This shuttle locks the bending wrist of a powered prosthetic hand. Datum: the forearm axis at the channel floor, x forward, z up, in mm, with the shuttle locked.

- It slides in a channel 24.6 wide and 4.08 high, inside a 43 bore.
- A rocker of 13 radius and 16 width turns about a y axis at z 10 and dips below the floor. Its lock slot opens forward, is centred at z 2.9 and 2.26 high in to x 7.8, and ends round at x 6.7.
- Moving the shuttle 4 forward must free the rocker.
- Two push buttons with M2 studs, 3.8 long, seat at x 13.7 and x -17.7, both at y -10.2, z 2.
- A sprung 2.4 ball at x 0, z 1.6 bears on the +y side and must mark both positions.
- It holds 20.3 N m on the rocker.
- It meets sweat and crumbs. 300 a year.

The rocker dips through the shuttle's plane, so the part is a frame with a window 16.4 mm wide. The front of the window carries the tongue.

The tongue is 2.2 mm thick for the 2.26 mm slot, and its edge stands at x 7.9. Pushed 4 mm forward it is at 11.9, which clears the rocker's 11.5 at that height. At the edge, 20.3 N m becomes 2.6 kN. Over the 2.9 mm to the solid bar this bends the tongue to 2,570 × 2.9/(16.4 × 2.2²/6) = 560 MPa. Hardened 420 stainless bears that and resists sweat.

It is milled, hardened, then ground on both faces to 4 mm, which leaves 0.08 mm of play. The ends narrow toward the middle, so that the frame stays inside the round bore at both ends of travel. Two notches, 0.5 mm deep and 4 mm apart, take the ball. Blind M2 threads take the buttons.

The model, in CadQuery:

```python
"""Lock slide. The shuttle: its tongue lies in a slot of the rocker when the front button, on the palm side, is pushed in. The channel floor is at z 37 here. stock: on both faces, until they are ground."""

import math
import cadquery as cq

PITCH = {1.6: 0.35, 2: 0.4, 2.5: 0.45, 3: 0.5}
SLIDE_Z, SLIDE_T, SLIDE_W, SLIDE_X, WINDOW_X, LOCK_TRAVEL = 37, 4, 24.4, (-17.7, 13.7), (-16.7, 10.8), 4
TONGUE_X = 7.9
TONGUE_T = 2.2
NOTCH_DEPTH = 0.5
ROCKER_W = 16
BUTTON_Y = -10.2
BUTTON_Z = 39


def oblong(x0, x1, y0, y1, z0, z1, r):
    return (
        cq.Workplane("XY", origin=(x0, y0, z0))
        .box(x1 - x0, y1 - y0, z1 - z0, centered=False)
        .edges("|Z")
        .fillet(r)
    )


def tapped_hole(d, depth):
    """A hole from the origin along +x, tapped blind over a deeper core hole."""
    core, end = (d - PITCH[d]) / 2, depth + 2 * PITCH[d]
    tip = end + core / math.tan(math.radians(140 / 2))
    return (
        cq.Workplane("XY")
        .polyline([(0, 0), (0, d / 2), (depth, d / 2), (depth, core), (end, core), (tip, 0)])
        .close()
        .revolve(360, (0, 0), (1, 0))
    )


stock = 0.0

(back, front), w, window, low, top = SLIDE_X, SLIDE_W / 2, ROCKER_W / 2 + 0.2, SLIDE_Z - stock, SLIDE_Z + SLIDE_T + stock
side = [(back - 1.5, 5), (back, window), (back, w - 0.5), (back + 0.5, w), (front - 0.5, w), (front, w - 0.5), (front, window), (front + 2.3, 4)]
base = cq.Workplane("XY", origin=(0, 0, low))

slide = base.polyline([*((x, -y) for x, y in side), *side[::-1]]).close().extrude(top - low)
slide = slide.cut(oblong(WINDOW_X[0], TONGUE_X, -window, window, low, top, 1.1))
# runs the tongue's edge out past the rocker
slide = slide.cut(base.center(TONGUE_X - 1.1, 0).slot2D(2 * window + 2.2, 2.2, 90).extrude(top - low))
slide = slide.cut(oblong(0, WINDOW_X[1], -window, window, low, SLIDE_Z + SLIDE_T - TONGUE_T, 1.1))
slide = slide.cut(
    cq.Workplane("XY", origin=(0, 0, low))
    .pushPoints([(x, w + 1.25 - NOTCH_DEPTH) for x in (0, -LOCK_TRAVEL)])
    .circle(2.5 / 2)
    .extrude(top - low)
)

hole = tapped_hole(2, 4.5)
slide = slide.cut(hole.rotate((0, 0, 0), (0, 0, 1), 180).translate((front, BUTTON_Y, BUTTON_Z)))
slide = slide.cut(hole.translate((back, BUTTON_Y, BUTTON_Z)))

result = slide
```
